Wanted: an intermediate gear for a servo's train, on a fixed 0.8 mm pin between thrust faces at z = 0 and z = 7.9.

It is driven by a nine-tooth pinion, module 0.18, tip radius 1.044 mm, 3.15 mm away, z = 0.1 to 1.75. It drives a 23-tooth wheel, module 0.2, tip radius 2.42 mm, 3.2 mm away, z = 1.75 to 4.25, which turns on a 1.2 mm pin. Pressure angle is 20 degrees; pinions are shifted out and wheels in by 0.4 module. Backlash comes off the wheels, 0.01 mm off yours.

The servo's output stands 4.80 mm away. Its bearing boss is 4.3 mm across up to z = 1.2, and its big wheel, radius 3.78 mm, sweeps over from z = 4.7 to 7.7. Stall torque here is 0.062 N m, speed up to 1,230 rpm. 20,000 pieces a year.

The big output wheel decides this shape. Its tips come within 1.02 mm of our axis, while the pinion that we need, nine teeth of module 0.2, has a tip radius of 1.16 mm. So the pinion ends at z = 4.25, 0.45 mm below that wheel. From there a plain 1.45 mm sleeve, which clears the tips by 0.3 mm, carries the end thrust up to z = 7.8.

The lower wheel has 26 teeth and a 1.4 mm face. It passes the neighbouring pin by 0.15 mm and the output's boss by 0.2 mm.

Its tooth force is 0.062 / 0.00234 = 26 N, about 320 MPa at the root with a form factor of 0.33. The pinion's teeth carry more: 0.062 / 0.0009 = 69 N, about 420 MPa over their 2.5 mm of mesh with the same factor. Hence case-hardened 16MnCr5, metal injection moulded in one piece, with the pinion's teeth running right through the wheel.

The bore is reamed to 0.82 mm for 0.02 mm play on the pin.

The part in CadQuery (millimetres):

```python
"""Third gear. Heights count from the servo's base: the brief's z = 0 is z = 9.0 here."""

import math
import cadquery as cq

LEAD_IN = 0.1
PIN_PLAY = 0.02


class Stage:
    def __init__(self, module, pinion, wheel, z, face, backlash):
        self.module, self.pinion, self.wheel = module, pinion, wheel
        self.z, self.face, self.backlash = z, face, backlash


STAGES = [
    Stage(0.14, 10, 28, 18.2, 1.2, 0.03),
    Stage(0.14, 9, 36, 17.3, 0.65, 0.025),
    Stage(0.18, 9, 26, 9.1, 1.4, 0.01),
    Stage(0.2, 9, 23, 10.75, 2.5, 0.008),
    Stage(0.3, 9, 24, 13.7, 3.0, 0.012),
]
PRESSURE_ANGLE, SHIFT = 20, 0.4  # pinions shifted out, wheels in; the backlash comes off the wheels
PINION_ADDENDUM, TIP_ROOM, ROOT_ROUND = 0.9, 0.25, 0.55  # in modules: short enough for a tip land of 0.4, under the other gear's tips, least height of the round root
THIN_PIN_D = 0.8
THIN_BORE = THIN_PIN_D + PIN_PLAY
THIRD_SLEEVE_D = 1.45
GEAR_TOP = 16.8


def polar(distance, angle):
    return distance * math.cos(math.radians(angle)), distance * math.sin(math.radians(angle))


def tip_r(stage, wheel):
    return stage.module * (stage.wheel / 2 + 1 - SHIFT if wheel else stage.pinion / 2 + PINION_ADDENDUM + SHIFT)


def centres(stage):
    return stage.module * (stage.pinion + stage.wheel) / 2


def level(z):
    return cq.Workplane("XY", origin=(0, 0, z))


def bore(d, z0, z1):
    """A gear's bore, with a lead-in at each end."""
    r = d / 2
    return (
        cq.Workplane("XZ")
        .polyline([
            (0, z0),
            (r + LEAD_IN, z0),
            (r, z0 + LEAD_IN),
            (r, z1 - LEAD_IN),
            (r + LEAD_IN, z1),
            (0, z1),
        ])
        .close()
        .revolve(360, (0, 0, 0), (0, 1, 0))
    )


def gear_teeth(stage, wheel, z):
    """Involute outline of a stage's wheel or pinion, with round roots and a tooth on +x."""
    m = stage.module
    count, shift, thinned = (stage.wheel, -SHIFT, stage.backlash) if wheel else (stage.pinion, SHIFT, 0)
    angle = math.radians(PRESSURE_ANGLE)
    base_r, top_r = m * count / 2 * math.cos(angle), tip_r(stage, wheel)
    root_r = centres(stage) - tip_r(stage, not wheel) - m * TIP_ROOM
    foot_r = max(base_r, root_r + m * ROOT_ROUND)
    flank = [foot_r + (top_r - foot_r) * f for f in (0, 0.05, 0.2, 0.45, 0.7, 1)]

    def involute(a):
        return math.tan(a) - a

    def half(r):
        pitch_half = (math.pi / 2 + 2 * shift * math.tan(angle) - thinned / m) / count
        return math.degrees(pitch_half + involute(angle) - involute(math.acos(min(base_r / r, 1))))

    step = 360 / count
    teeth = level(z).moveTo(*polar(foot_r, -half(foot_r)))
    for k in range(count):
        mid = 360 * k / count
        teeth = (
            teeth
            .spline([polar(r, mid - half(r)) for r in flank[1:]], includeCurrent=True)
            .threePointArc(polar(top_r, mid), polar(top_r, mid + half(top_r)))
            .spline([polar(r, mid + half(r)) for r in flank[-2::-1]], includeCurrent=True)
            .threePointArc(polar(root_r, mid + step / 2), polar(foot_r, mid + step - half(foot_r)))
        )
    return teeth.close()


own, driven = STAGES[2], STAGES[3]
wheel = gear_teeth(own, True, own.z).extrude(own.face)
pinion = gear_teeth(driven, False, own.z).extrude(driven.z + driven.face - own.z)
sleeve = level(own.z).circle(THIRD_SLEEVE_D / 2).extrude(GEAR_TOP - own.z)

result = wheel.union(pinion).union(sleeve).cut(bore(THIN_BORE, own.z, GEAR_TOP))
```
